- Job: foot and chassis of a battery hand lantern. It carries lamp, cells and switch, and the body lifts off it.
- Datum: table at z = 0, upright centre axis, lens to the front.
- Body: tube of 101 mm bore, lower edge at z = 21. It must centre itself before filters inside it reach the bulb.
- Locking: a 3 mm pin at z = 25, 8° from the front; a thumbscrew with a 3 mm point at the rear, z = 29.
- Floor top at z = 44. It takes a switch pivot screw (M3) on the axis, 3 mm rivets for lamp and cell brackets, and two M2.5 screws.
- A 4 mm stud passes up through the floor at 19 mm radius and swings 12° each side of a line square to the lens axis.
- The switch arm, 7 mm wide at z = 10 to 11.5, leaves at the front and swings 24°. The base stops it, against 30 N.
- Outdoors, in rain; foot at most 130 mm wide.
- 2,000 a year; no press dies.

The floor, the seat for the body and the foot can be one shell, so I spin it from 0.5 mm brass on a split mandrel and nickel plate it after the pin is soldered in. A solid mandrel would be locked in the shell, since under the shoulder the wall draws in by 0.6 mm all round before it flares.

The spigot is 100.4 mm across, 0.3 mm clear of the body all round. Above it the wall slopes in to the floor, and this cone guides the tube as it comes down. A shoulder at z = 20.85 lies just under the tube's edge.

Below, the skirt flares to a foot 117.6 mm wide, and its rim is curled up so that the thin sheet has no raw edge on the table.

The stud's hole is 13 mm: the stud's side reaches 6 mm from the hole's centre, which leaves 0.5 mm. The switch slot is milled in the skirt, 5 mm high, and its round ends meet the arm at both ends of its swing. Holes are drilled in a jig, so pin, screw and lamp stay in line.

The model, in OpenSCAD:

```openscad
// Base.

$fn = 96;

T = 0.5;
SLIP = 0.3;  // fit of the shells
GAP = 0.2;   // play of rivets and M2.5 screws
PLAY = 0.1;  // play of the pivot screw and solder gap of the pin
BIG_RIVET = 3;
M3 = 3;
BODY_R = 51;
BORE_R = BODY_R - T;
BASE_SCREW_Z = 29;
BASE_PIN_Z = 25;
PIN_D = 3;
DOG_HOLE = 3.5;
TWIST = 8;
FLOOR_Z = 44;
FLOOR_R = 45;
SPIGOT_Z = 36.5;
SPIGOT_R = BORE_R - SLIP - T;  // the spigot's cone centres the body before the filters reach the bulb
SHOULDER_Z = 20.35;
// x, z and, at a rounded corner, its radius
BASE = [
    [0, FLOOR_Z - T], [FLOOR_R, FLOOR_Z - T, 1.5], [SPIGOT_R, SPIGOT_Z, 2],
    [SPIGOT_R, SHOULDER_Z, 1.1], [52.6, SHOULDER_Z, 1.4], [52.6, 18, 2],
    [51.9, 16.8, 2], [54.6, 0, 1.8], [58.8, 0, 1.5], [58.8, 3.1, 1.5],
    [55.8, 3.1, 1.2], [55.8, 1.6]
];
BRACKET_RIVETS = [[-29, 0], [-38, 0]];
STAY_RIVETS = [[16, -8], [16, 8], [33, 0]];
SWITCH_THROW = 24;
SWITCH_R = 66;
SKIRT_SLOT_Z = 10;
SKIRT_SLOT_H = 5;
SKIRT_SLOT_Y = [1.5, -22.8];
STUD_R = 19;
STUD_TURN = 90 - SWITCH_THROW / 2;
STUD_HOLE = 13;
DECK_X = -27.5;
DECK_PITCH = 7.5;
DECK_SCREW = 2.5;
NOSE_Y = -STUD_R * sin(STUD_TURN);

DECK_FOOT = [for (side = [-1, 1]) [DECK_X, NOSE_Y + side * DECK_PITCH / 2]];
// places, diameter
FLOOR_HOLES = [
    [[[0, 0]], M3 + PLAY],
    [[[0, -STUD_R]], STUD_HOLE],
    [DECK_FOOT, DECK_SCREW + GAP],
    [concat(BRACKET_RIVETS, STAY_RIVETS), BIG_RIVET + GAP]
];
// angle, height, diameter
WALL_HOLES = [
    [0, BASE_SCREW_Z, DOG_HOLE],
    [180 + TWIST, BASE_PIN_Z, PIN_D + PLAY]
];

ARC_STEP = 10;  // degrees per facet of a bend
eps = 0.01;

function xy(p) = [p[0], p[1]];
function unit(v) = v / norm(v);
function left_of(d) = [-d[1], d[0]];

// The corners of the line that runs gap to the left of a section.
function beside(path, gap) =
    let (
        last = len(path) - 1,
        left = [for (i = [0 : last - 1]) left_of(unit(xy(path[i + 1]) - xy(path[i])))]
    )
    [for (i = [0 : last])
        let (
            a = left[max(i - 1, 0)],
            b = left[min(i, last - 1)],
            q = xy(path[i]) + (a + b) * (gap / (1 + a * b))
        )
        [q[0], q[1], len(path[i]) > 2 ? path[i][2] - gap * (cross(a, b) > 0 ? 1 : -1) : 0]
    ];

// The points of a corner: the corner itself, or a tangent arc if it has a radius.
function bend(before, corner, after) =
    let (
        point = xy(corner),
        r = corner[2],
        a = unit(point - xy(before)),
        b = unit(xy(after) - point),
        turn = atan2(cross(a, b), a * b),
        side = turn > 0 ? 1 : -1,
        spoke = left_of(a) * (-side * r),
        centre = point - a * (r * tan(abs(turn) / 2)) - spoke,
        steps = max(1, ceil(abs(turn) / ARC_STEP))
    )
    r == 0 ? [point] :
    [for (i = [0 : steps])
        let (t = turn * i / steps)
        centre + spoke * cos(t) + left_of(spoke) * sin(t)
    ];

// The closed section through these corners.
module outline(corners) {
    n = len(corners);
    polygon([
        for (i = [0 : n - 1])
            for (p = bend(corners[(i + n - 1) % n], corners[i], corners[(i + 1) % n])) p
    ]);
}

// The section of a sheet that lies to the left of path, or to the right if thickness is negative.
module strip(path, thickness) {
    far = beside(path, thickness);
    outline(concat(beside(path, 0), [for (i = [len(far) - 1 : -1 : 0]) far[i]]));
}

difference() {
    rotate_extrude($fn = 180)
        strip(BASE, T);

    for (hole = FLOOR_HOLES, place = hole[0])
        translate([place[0], place[1], FLOOR_Z - 2 * T])
            cylinder(d = hole[1], h = 2 * T + eps);

    for (hole = WALL_HOLES)
        translate([0, 0, hole[1]])
            rotate([0, 90, hole[0]])
                cylinder(d = hole[2], h = SPIGOT_R + 2 * T);

    // the ends of this slot stop the switch
    hull()
        for (y = SKIRT_SLOT_Y)
            translate([0, y, SKIRT_SLOT_Z])
                rotate([0, -90, 0])
                    cylinder(d = SKIRT_SLOT_H, h = SWITCH_R);
}
```
